At each end of a belt conveyor, a finger could be drawn in between the upper run and the end pulley. This part guards that wedge. Sizes are from the rails' end and underside; outward is positive.

- Rails 410 mm apart, with ledges 24 mm wide whose tops are 107 mm up. M5 nuts sit under them at −25 mm, ±189 mm from the middle.
- The deck stops at −45.5 mm.
- The belt's underside is at 120 mm. A V-guide, 8 mm wide and 5 mm high, runs along its middle.
- Pulley: 75 mm thick, 74 at its ends, axis at +50 mm and 82.5 mm up. Each end can be set ±5 mm along the conveyor.
- Beside the V-guide, the gap to the pulley must stay under 5 mm, without contact, at every setting. Resetting by hand is allowed.
- A 25 kg carton may rest over its middle.
- Dusty hall; 600 a year.

The wedge has the same shape from rail to rail, so I extrude the bar, saw it to 409 mm, mill its slots and anodise it.

It is 12.5 mm high, and its top lies 0.5 mm below the belt. The underside rises at 30° to a nose 1.5 mm thick, about 3 mm from the pulley.

A fixed bar would nearly touch a pulley set 5 mm inward, and leave up to 5.9 mm with one set outward. The screw slots therefore allow ±2 mm, which keeps the gap between 1.2 and 4.8 mm. Wells 4.5 mm deep sink the screw heads.

A groove 14 mm wide and 6 mm deep clears the V-guide. Toward the nose it becomes a notch right through, since it would leave a feather edge on the bevel.

The grooved middle is weakest, with 56 × 6.5 mm left. The carton gives 250 N × 362 mm / 4 = 22.6 N m there, or 57 MPa, which 6063-T6 carries easily.

The model, in FreeCAD:

```python
"""Nip bar."""

import FreeCAD as App
import Part
from FreeCAD import Vector
from math import radians, tan

SIDES = (-1, 1)
GROOVE_DEPTH = 6.5
FRAME_W = 460
RAIL_W = 25
RAIL_H = 120
RAIL_Y = FRAME_W / 2 - RAIL_W
DIE_R = 0.5  # the small corners of the extrusions
DECK_T = 15
DECK_GAP = 1
FACING_T = 1
DECK_SCREW_Y = 189
LEDGE_T = 3
LEDGE_H = RAIL_H - FACING_T - DECK_T
DECK_W = 2 * RAIL_Y - DECK_GAP
PULLEY_DX = 50
NIP_BAR_DX, NIP_BAR_H = (-43, 31), (LEDGE_H + LEDGE_T, RAIL_H - 0.5)  # from the rail's end and underside; its nose is 3 from the pulley
NIP_BAR_LAND, NIP_BAR_BEVEL, NIP_GROOVE_W, NIP_NOTCH_DX = 1.5, 30, 14, 20
NIP_SCREW_DX, NIP_SETTING, NIP_WELL_W, NIP_WELL_DEPTH = -25, 2, 11, 4.5  # slots let it follow the pulley's squaring
CLEAR = {4: 4.5, 5: 5.5, 6: 6.6, 8: 9, 10: 11, 14: 15.5}


def nip_bar_section():
    (back, nose), (low, top) = NIP_BAR_DX, NIP_BAR_H
    chin = nose - (top - NIP_BAR_LAND - low) / tan(radians(NIP_BAR_BEVEL))
    points = [(back, low), (chin, low), (nose, top - NIP_BAR_LAND), (nose, top), (back, top)]
    corners = [Vector(x, -DECK_W / 2, z) for x, z in points]
    return Part.Face(Part.makePolygon(corners + corners[:1]))


def make_slot(center, spacing, width, height):
    """An upright slot along x, from center up; spacing is between the centres of its ends."""
    d, r = spacing / 2, width / 2
    wire = Part.Wire([
        Part.LineSegment(center + Vector(-d, -r, 0), center + Vector(d, -r, 0)).toShape(),
        Part.Arc(center + Vector(d, -r, 0), center + Vector(d + r, 0, 0), center + Vector(d, r, 0)).toShape(),
        Part.LineSegment(center + Vector(d, r, 0), center + Vector(-d, r, 0)).toShape(),
        Part.Arc(center + Vector(-d, r, 0), center + Vector(-d - r, 0, 0), center + Vector(-d, -r, 0)).toShape(),
    ])
    return Part.Face(wire).extrude(Vector(0, 0, height))


def make_nip_bar():
    """Lies on the ledges, and fills the nip between the upper run and an end pulley from rail to rail."""
    (_, nose), (low, top) = NIP_BAR_DX, NIP_BAR_H
    bar = nip_bar_section().extrude(Vector(0, DECK_W, 0))
    bar = bar.makeFillet(DIE_R, [e for e in bar.Edges if abs(e.Length - DECK_W) < 1e-6])
    bar = bar.cut(Part.makeBox(2 * PULLEY_DX, NIP_GROOVE_W, GROOVE_DEPTH,
                               Vector(-PULLEY_DX, -NIP_GROOVE_W / 2, RAIL_H - GROOVE_DEPTH)))
    # the groove leaves no feather edge on the bevel
    bar = bar.cut(make_slot(Vector(nose, 0, low), 2 * (nose - NIP_NOTCH_DX), NIP_GROOVE_W, top - low))
    for width, depth in ((NIP_WELL_W, NIP_WELL_DEPTH), (CLEAR[5], top - low)):
        for s in SIDES:
            bar = bar.cut(make_slot(Vector(NIP_SCREW_DX, s * DECK_SCREW_Y, top - depth), 2 * NIP_SETTING, width, depth))
    return bar.removeSplitter()


result = make_nip_bar()
Part.show(result)
```
